Customers' racks fix our cable reel at 600 mm over the flanges, with 200 mm clear between them. Each flange is an open wheel of eight steel spokes, and needs an outer ring to tie their ends together. The spokes are 18 mm thick, 45 degrees apart, hollow, and closed at the drum except for a small vent. Their centre plane lies 110 mm from the reel's middle, so the ring may reach at most 10 mm inward from that plane.

A full reel weighs 2,160 N and is lifted in a sling with one leg on each ring, 1,080 N apiece. The leg may land midway between two spokes. The wound line also presses the ring outward, and people handle it in dusty shops. With two rings on each reel, we need 400 a year.

What's needed is a light 600 mm ring that takes a sling at any point. I roll it from round S235 tube, 20 x 2 mm, on a 290 mm radius and butt-weld the ends. A round section has no edge to cut the sling or a hand.

At 20 mm the tube just keeps the 200 mm between the flanges. It is also wider than the 18 mm spokes, so their shaped ends sit fully on it.

Between two spokes the ring spans 228 mm. If I count that as a beam resting freely on its ends, the sling bends it with 1,080 x 228 / 4 = 62 N m. Even at a vent hole that is about 160 MPa, below the 235 MPa yield.

Eight 3 mm holes on the inner side open the spokes into the ring. A ninth, midway between two spokes, lets the air out of the ring while it is welded.

CAD program (OpenSCAD, mm):

```openscad
// Rim. Rolled tube, butt-welded and dressed.

$fn = 96;
RING_FN = 240;  // facets around the reel's axis
TUBE_FN = 96;   // facets around the tube

REEL_D = 600;
RIM_D = 20;
REEL_WALL = 2;
SPOKES = 8;
SPOKE_PITCH = 360 / SPOKES;
SPOKE_TURNS = [for (k = [0 : SPOKES - 1]) SPOKE_PITCH * (k + 0.5)];  // the x axis lies midway between two spokes
RIM_R = (REEL_D - RIM_D) / 2;
REEL_VENT_D = 3;
RIM_VENT_TURNS = concat(SPOKE_TURNS, [SPOKE_PITCH]);  // the spokes breathe into the rim, and the rim between two of them

// Places that look outward from the reel's axis.
module on_ring(radius, turns) {
    for (turn = turns)
        rotate([0, 0, turn])
            translate([radius, 0, 0])
                rotate([0, 90, 0])
                    children();
}

module tube() {
    rotate_extrude($fn = RING_FN)
        translate([RIM_R, 0])
            difference() {
                circle(d = RIM_D, $fn = TUBE_FN);
                circle(r = RIM_D / 2 - REEL_WALL, $fn = TUBE_FN);
            }
}

difference() {
    tube();
    // Vents through the inner wall only
    on_ring(RIM_R - RIM_D / 2, RIM_VENT_TURNS)
        cylinder(d = REEL_VENT_D, h = 4 * REEL_WALL, center = true);
}
```
